- Holds one switch arm and its spring on a turning crossbar.
- Datum (mm): the crossbar's axis; x towards the contact, y out from the seat.
- Crossbar: flat seat at y 6, in a groove 16.2 wide, with a single M4 screw at x 0.
- Arm: swings on a 4 mm pin at x 14, y 14. Arm and spacers fill 12.6 along the pin.
- Spring: 10.8 in diameter, stands at x 0 on a floor at y 7.5.
- With the switch open, the arm's heel rests on the same floor from x 20.5 to 24.
- Room: 45 between the pole's walls.
- Load: 52 N at the contact, 30 from the pin; the spring balances it 14 from the pin. If a contact welds, the hand's pull also passes through here; that case is to be tested.
- The crossbar turns 26 degrees at each operation. Near arcs, greased pin.
- Three per switch, 3,000 a year.

Pin, spring and heel stop must stay in line with each other, so one folded channel holds all three. It is laser cut from 1.5 mm DC01, bent twice and zinc plated.

The sides stand 13 mm apart. That leaves 0.4 mm of play for the 12.6 mm of arm and spacers, and 1.1 mm on each side of the spring. Outside, the channel is 16 mm wide in a 16.2 mm groove, so it can't turn on its one screw.

The spring pushes with 52 x 30 / 14 = 111 N, and the pin holds 111 + 52 = 163 N. Over two sides that is 163 / (2 x 4 x 1.5) = 14 MPa in the holes, so thin sheet does. The sides rise to y 19 round the pin, which leaves 2.9 mm of metal over the hole, and drop to 14 behind it.

The floor runs on to x 25, so the heel has its stop in the same piece. A welded contact loads the part far harder, and only a test will settle that case.

The model, in CadQuery:

```python
"""Carrier. A channel that is screwed on the crossbar, with the arm's pin through its sides."""

import cadquery as cq

CLEAR_M4 = 4.5
BAR_SEAT = 6
CARRIER_T = 1.5
CARRIER_GAP = 13
WEB = BAR_SEAT + CARRIER_T
ARM_PIVOT = (14, 14)
PIN_HOLE = 4.2

width = CARRIER_GAP + 2 * CARRIER_T

# The side's outline, over the full width
carrier = (
    cq.Workplane("XY")
    .workplane(offset=-width / 2)
    .polyline([(-8, BAR_SEAT), (25, BAR_SEAT), (25, 12), (19, 19), (9, 19), (2, 14), (-8, 14)])
    .close()
    .extrude(width)
)
carrier = carrier.edges(cq.selectors.BoxSelector((1, 13, -1), (20, 20, 1))).fillet(3)
carrier = carrier.edges(cq.selectors.NearestToPointSelector((25, 12, 0))).fillet(1)
carrier = carrier.edges(cq.selectors.NearestToPointSelector((-8, 14, 0))).fillet(1.5)

# The bends: inner radius 1, outer radius 1 + CARRIER_T
carrier = carrier.faces("<Y").edges("|X").fillet(1 + CARRIER_T)
gap = (
    cq.Workplane("XY")
    .box(33, 20, CARRIER_GAP, centered=(False, False, True))
    .translate((-8, WEB, 0))
    .faces("<Y")
    .edges("|X")
    .fillet(1)
)
carrier = carrier.cut(gap)

# The arm's pin and the screw
carrier = carrier.faces(">Z").workplane(origin=(*ARM_PIVOT, width / 2)).hole(PIN_HOLE)
carrier = carrier.faces("<Y").workplane(origin=(0, BAR_SEAT, 0)).hole(CLEAR_M4)

result = carrier
```
